- Holds a pair of rollers under the upper run of a rubber track, from the hull side only.
- Datum: the track's middle plane, positive outward.
- Hull boss: face at -107.7, 30 mm across, tapped M16 for 22 mm.
- Two ball bearings, one in each roller, 15 mm bore, 15.9 mm wide, inner faces at ±46. A loose sleeve between them sets their distance.
- A dust washer, 12.5 mm bore, lies outside the outer bearing; an M12 lock nut seats at 65.5. Bearings, sleeve and washer slide on from the outer end.
- Load: up to 1.1 kN down at the middle plane, when the carrier reverses at peak torque.
- Mud and water. It must be changeable from outside with a spanner.
- 120 a year.

This is a cantilever, so bending settles it. Where the 15 mm bearing seat begins, at -61.9, the moment is 1,123 x 61.9 = 70 N m, which gives 211 MPa. That asks for 42CrMo4; the axle is turned from it and zinc-plated.

Toward the hull the axle thickens to 21 mm, whose shoulder locates the inner bearing, and then to a 28 mm foot. The foot sits flat on the boss, so the joint carries its 121 N m by clamping and not by bending the thread. Staying seated takes about 26 kN, or 196 MPa in the 13 mm relief behind the M16 thread.

Two flats, 24 mm across, are milled on the foot for the spanner. At the outer end a short 12 mm land centres the dust washer, and a 9.4 mm relief separates it from the M12 thread. Outward of each seat nothing is thicker than the seat, so everything slides on from that end.

The model, in FreeCAD:

```python
"""Carrier axle."""

import FreeCAD as App
import Part
from FreeCAD import Vector

SHEET = 2.66
SLIP = 0.03
TRACK_Y = 325
BOSS_L, CARRIER_FOOT, CARRIER_FLATS, CARRIER_FLAT_AT = 22, 28, 24, 8
DISC_BEARING_U = 46
AXLE_END_U = 82
BEARINGS = {"6001": (12, 28, 8, 17.1), "6005": (25, 47, 12, 32), "3202": (15, 35, 15.9, 21.4), "3005": (25, 47, 16, 32)}
HULL_Y = 220
TUB_Y = HULL_Y - SHEET


def half_section(outside, start=0):
    """Half the section of a turned piece. Steps are (diameter, z at which it ends)."""
    points = [Vector(0, 0, start)]
    z = start
    for d, end in outside:
        points += [Vector(d / 2, 0, z), Vector(d / 2, 0, end)]
        z = end
    points += [Vector(0, 0, z), points[0]]
    return Part.Face(Part.makePolygon(points))


def circles(shape):
    return [e for e in shape.Edges if isinstance(e.Curve, Part.Circle)]


AXLE_SEAT_U = DISC_BEARING_U + BEARINGS["3202"][2] - 0.5
AXLE_LAND_U, AXLE_THREAD_U = AXLE_SEAT_U + 2, AXLE_SEAT_U + 5  # the land centres the dust washer
AXLE_END = [(15 - SLIP, AXLE_SEAT_U), (12, AXLE_LAND_U), (9.4, AXLE_THREAD_U), (12, AXLE_END_U)]  # bearing seat, land, thread relief, M12

wall = TUB_Y - TRACK_Y
steps = [(16, wall - 4), (13, wall), (CARRIER_FOOT, wall + 22), (21, -AXLE_SEAT_U - 0.5)] + AXLE_END
axle = half_section(steps, start=wall - BOSS_L).revolve(Vector(0, 0, 0), Vector(0, 0, 1), 360)
rims = sorted(circles(axle), key=lambda rim: rim.Curve.Center.z)
axle = axle.makeChamfer(1.2, [rims[0], rims[-1]])
rims = [rim for rim in circles(axle) if rim.Curve.Radius > 13 or rim.Curve.Radius > 7 and rim.Curve.Center.z > 0]
axle = axle.makeChamfer(0.5, rims)
for side in (-1, 1):
    corner = Vector(side * (CARRIER_FLATS / 2 + 5) - 5, -15, wall + CARRIER_FLAT_AT)
    axle = axle.cut(Part.makeBox(10, 30, 16, corner))  # spanner flats

result = axle
Part.show(result)
```
